An adjustable M8x1 stop must not creep under repeated blows, but a setter has to free it with one hex key from behind. This little wedge does the locking; two per slide, 6,000 a year.

Take the stop's axis as datum. An M2.5 cap screw runs parallel to it, 6.5 mm away, with a head 4.5 mm across and 2.5 mm high that must end level with the surface. The wedge sits under that head in a 6.2 mm bore, centred 6.25 mm from the stop. The bore breaks into the side of the stop's thread. Its straight wall ends 4.55 mm below the surface in a 90° cone that narrows downward.

Tightening the screw to 0.25 N m must press the wedge sideways onto the thread's crests, which lie at 4 mm radius, without marking them. Loosening it must let go.

The bore's cone is 0.25 mm nearer the stop than the screw is. A sleeve with a matching 45° nose therefore meets the cone on its far side first, and the screw drives it toward the stop. At 0.25 N m the screw pulls with about 0.25/(0.2 × 0.0025) = 500 N.

The sleeve is 5.6 mm across, 0.6 mm smaller than the bore, and its 3 mm hole lets it shift 0.25 mm on the screw. At 3.2 mm long, with a nose of 1.1 mm, it brings the screw's head level with the surface.

A flat side would touch the crests along a line and dent them. A saddle of 4 mm radius is cut into the side instead, so it lies round the thread.

Free-cutting steel suits such a small turned piece. The saddle is milled into the bar's end before the sleeve is turned and parted off, and nickel plate keeps rust away.

The part in OpenSCAD (millimetres):

```openscad
// Clamp sleeve, drawn about the screw's axis; the stop's axis is at x = -6.5.
// The screw's head bears on z = 0; the saddle, toward -x, lies on the crests
// of the stop's thread.

$fn = 96;

STOP_D = 8;
CLAMP_SPAN = 6.5;

// wedge sleeve
CLAMP_D = 5.6;
CLAMP_L = 3.2;
CLAMP_NOSE = 1.1;
CLAMP_BORE = 3;

eps = 0.1;
r = CLAMP_D / 2;

// Round piece from its half section (radius, height).
module turned(outline) {
    rotate_extrude()
        polygon(outline);
}

difference() {
    turned([
        [CLAMP_BORE / 2, 0],
        [r, 0],
        [r, CLAMP_NOSE - CLAMP_L],
        [r - CLAMP_NOSE, -CLAMP_L],
        [CLAMP_BORE / 2, -CLAMP_L]
    ]);
    translate([-CLAMP_SPAN, 0, -CLAMP_L - eps])
        cylinder(d = STOP_D, h = CLAMP_L + 2 * eps);
}
```
